- Links a track's grease adjuster to its recoil springs, and holds the springs preloaded.
- Datum: the rod's front tip.
- Front: slides in a cylinder with a 56.2 mm bore, 160 mm deep, with seal and guide ring for 56 mm. Grease reaches 365 bar.
- Spring seat: 16 mm thick plus an 8 mm spigot, bore 45.3 mm. It must be pushed by the rod.
- Springs: the outer one is 520 mm long as fitted. The inner one has a 51 mm bore and needs guiding.
- Rear block: 45 mm thick in all, of which 8 mm stands inside the outer spring; bore 36.3 mm.
- An M36 x 3 castle nut, 38 mm high, bears behind the block and is locked by a 6 mm pin.
- Forces: 61.2 kN preload, 89.4 kN after 50 mm of recoil, where the rod must stop.
- Mud at the front end.
- 300 a year.

Three diameters do the three jobs, so the rod is turned from one bar of 42CrMo4, 781 mm long.

The front 165 mm is the plunger, 55.9 mm across. Its length is 5 mm more than the bore's depth, so the seat never meets the cylinder. It is hardened, ground and hard-chromed, because it slides through a seal beside mud.

Its rear shoulder pushes the spring seat. The contact ring is about 726 mm², so 89.4 kN makes 123 MPa. Behind it a 45 mm shank guides the inner spring with 3 mm of room all round.

At 643 mm from the tip the shank steps down to 36 mm. This second shoulder stands 50 mm from the block and ends the recoil there. The tail passes through the block and carries the M36 thread, which the preload stresses to about 75 MPa. A 6 mm cross hole, 772 mm from the tip, takes the locking pin.

The model, in CadQuery:

```python
"""Tension rod. z forward, 0 at the tip. The nut on its tail holds the preload; its shank guides the inner spring, and meets the block before the coils close."""

import cadquery as cq

CENTRES = 1979  # sprocket to idler, with the track tensioned
SPRING_WALL_T = 25
ARM_BACK = 198
YOKE_T = 40
CYLINDER_HEAD = 25
ROD_D = 56
ROD_L = 165
ROD_SHANK_D = 45
ROD_TAIL_D = 36
ROD_END = 43
ADJUST, RECOIL = 70, 50  # as drawn the chain is taut; the rod keeps 35 more for its wear. Bushes that ride over packed teeth take 47 of the recoil
SPRING_L = 520
SEAT_T = 16
SEAT_SPIGOT_L = 8
BLOCK_T = 12
CROSS_PIN_D = 6
CROSS_PIN_BACK = 34
YOKE_Y = CENTRES - ARM_BACK - YOKE_T
ROD_TIP_Y = YOKE_Y - CYLINDER_HEAD - ADJUST
SEAT_Y = ROD_TIP_Y - ROD_L
BLOCK_Y = SEAT_Y - SEAT_T - SPRING_L - BLOCK_T
ROD_STOP = ROD_L + SEAT_T + SPRING_L - SEAT_SPIGOT_L - RECOIL  # from the rod's tip to the shoulder that ends the recoil
ROD_NUT = ROD_TIP_Y - BLOCK_Y + SPRING_WALL_T
ROD_ALL = ROD_NUT + ROD_END

ROD_OUTSIDE = [(ROD_TAIL_D / 2 - 2.5, -ROD_ALL), (ROD_TAIL_D / 2, 2.5 - ROD_ALL), (ROD_TAIL_D / 2, -ROD_STOP), (ROD_SHANK_D / 2 - 0.5, -ROD_STOP), (ROD_SHANK_D / 2, 1 - ROD_STOP),
               (ROD_SHANK_D / 2, -ROD_L), (ROD_D / 2 - 0.05, -ROD_L), (ROD_D / 2 - 0.05, -5), (ROD_D / 2 - 2, 0)]

cross_pin = (
    cq.Workplane("YZ", origin=(0, 0, -ROD_NUT - CROSS_PIN_BACK))
    .circle(CROSS_PIN_D / 2)
    .extrude(ROD_D, both=True)
)

rod = (
    cq.Workplane("XZ")
    .polyline([(0, -ROD_ALL), *ROD_OUTSIDE, (0, 0)])
    .close()
    .revolve(360, (0, 0), (0, 1))
    .cut(cross_pin)
)

result = rod
```
